A hydraulic cylinder tilts the forks of a 1,500 kg stacker by pushing on a steel rail, and a pair of these parts ties its rod end to that rail. The rail's back face is 70 mm high; the pin, 24.8 mm thick, lies 28 mm behind it at mid-height, and the rod's eye, 30 mm wide and 50 mm across, sits between the pair with 1 mm free on each side. The cylinder pushes with up to 50 kN and pulls with up to 39 kN at the relief valve's pressure, shared by both parts. That makes 400 a year.

Each lug takes 25 kN of push and 19 kN of pull. Push goes straight through the pin into the rail, so the part can be short.

I cut it from 15 mm S355 plate. The pin then presses on the hole with 25,000 / (25 x 15) = 67 MPa. In pull, the 31 mm of steel beside the hole sees about 41 MPa, and the 10.5 mm beyond it shears at about 61 MPa. More length would only add weight.

It is 56 mm high, which leaves 7 mm of rail above and below for the fillet weld, and the corners of its free end are rounded by 23 mm.

The hole is reamed to 25 mm before welding. Both lugs are then welded on one setting pin, and the 0.2 mm of play lets the real pin through after the weld has pulled.

CAD program (CadQuery, mm):

```python
"""Tilt lug."""

import cadquery as cq

LUG_T = 15
RAIL_Y = 145
TILT_PINS = (-40, 117)

length = RAIL_Y - TILT_PINS[1] + 23
height = 56
t = LUG_T
pin = 25
at = RAIL_Y - TILT_PINS[1]
r = 23

plate = (
    cq.Workplane("XY")
    .box(length, height, t, centered=(False, True, False))
    .edges("|Z and >X")
    .fillet(r)
    .faces(">Z")
    .workplane(origin=(at, 0, 0))
    .hole(pin)
)

result = plate
```
